- A thrust washer between the back of a bevel gear and its seat in a differential case. It also sets the gear's backlash.
- Datum: the case's seat, a flat ring from 36 to 53 mm diameter. Two oil channels, 6 mm wide, cross it on opposite sides.
- The gear's back lies 1.18 mm from the seat, give or take 0.15 mm from one unit to the next. About 0.03 mm should stay free.
- The gear's hub, 35.94 mm in diameter, passes through.
- Moving the gear by 1 mm changes the backlash by 0.67 mm. It must be adjustable in steps of 0.035 mm of backlash or finer.
- Thrust: 12 kN at peak. The gear turns at up to 1,500 rpm against the case.
- Transmission fluid arrives only by the channels, on the seat's side, but the gear's face needs it too.
- 400,000 are fitted a year.

Backlash steps of 0.035 mm mean thickness steps of 0.035 / 0.67 = 0.052 mm. I take 0.05 mm, in seven grades from 1.0 to 1.3 mm, to cover the scatter. The middle grade is 1.15 mm.

The outside is 52 mm, just within the seat. The 36.5 mm hole clears the hub by 0.28 mm all round, so the washer floats and can turn with either face.

Six 3 mm holes midway across the ring carry fluid from the seat's side to the gear's back, with 2.4 mm of metal on each side of them. After the holes and the channels, about 940 mm² still bears, so the pressure is 12 kN / 940 mm² = 13 MPa.

It is spring steel, stamped from strip that is already hard, so there is no heat treatment to warp a thin ring. All grades come from one blank: it is tumbled to take off the burr, then ground on both faces to thickness.

CAD program (OpenSCAD, mm):

```openscad
// Flat washer.

$fn = 96;

hub_bore = 36;
flat_t = 1.15;  // the middle one of seven grades, 1.0 to 1.3, that set the backlash
flat_od = 52;
flat_holes = 6;  // carry oil to the gear's back
flat_hole_d = 3;
washer_play = 0.5;

linear_extrude(flat_t)
    difference() {
        circle(d = flat_od);
        circle(d = hub_bore + washer_play);
        for (i = [0 : flat_holes - 1])
            rotate(i * 360 / flat_holes)
                translate([(flat_od + hub_bore + washer_play) / 4, 0])
                    circle(d = flat_hole_d);
    }
```
